A rubber dust band, 360 mm wide and 3 mm thick, covers the open front of a lifting column and has to be held flat at its top and bottom ends. Each end is punched for M5 screws 10 mm from its edge, at 50 and 150 mm to each side of the middle, and a 5 mm strip lies over it. The steel plates at the column's two ends are there to carry the holder. At the bottom the carriage's travel ends 29 mm above the plate; if it overruns into its buffers it comes down to 2 mm, with its own plate 21 mm behind the band. The load is the band's own 4 kg and the drag of the guide that slides along it. With two per column, 24 a year are needed.

This is a length of 15 by 20 mm flat bar in S235, sawn to the band's 360 mm and drilled in a jig. The 20 mm side stands upright, which puts the screws in its middle, 10 mm from the band's end, and leaves 9 mm under the carriage at the end of its travel. In an overrun the carriage's plate comes down behind the bar, 6 mm clear of it, so the weld there is kept to a 4 mm leg.

The four holes are tapped M5 straight through the 15 mm. An M5x20 screw through strip and band has 12 mm left for the thread, more than two diameters, and the band can be changed from the front without reaching for nuts. The bar is welded to its plate along the back only. A bead along the front would hold the band off the face and let dust in beneath it.

CAD program (FreeCAD, mm):

```python
"""Band bar. Welded along its back only, so that the band lies flat on its front.
Drawn about its middle with its length along z; in the column y is up and -x is the front."""

import FreeCAD as App
import Part
from FreeCAD import Vector

BAND_W = 360
BAND_BAR_W = 15
BAND_BAR_H = 20
BAND_SCREWS = (-150, -50, 50, 150)
X = Vector(1, 0, 0)


def drilled(shape, d, depth, places):
    """Holes along -x from each place; at a thread's size they are tapped."""
    return shape.cut([Part.makeCylinder(d / 2, depth, place, -X) for place in places])


w = BAND_BAR_W
h = BAND_BAR_H
length = BAND_W
hole = 5
heights = BAND_SCREWS

bar = Part.makeBox(w, h, length, Vector(-w / 2, -h / 2, -length / 2))
result = drilled(bar, hole, w, [Vector(w / 2, 0, z) for z in heights])

Part.show(result)
```
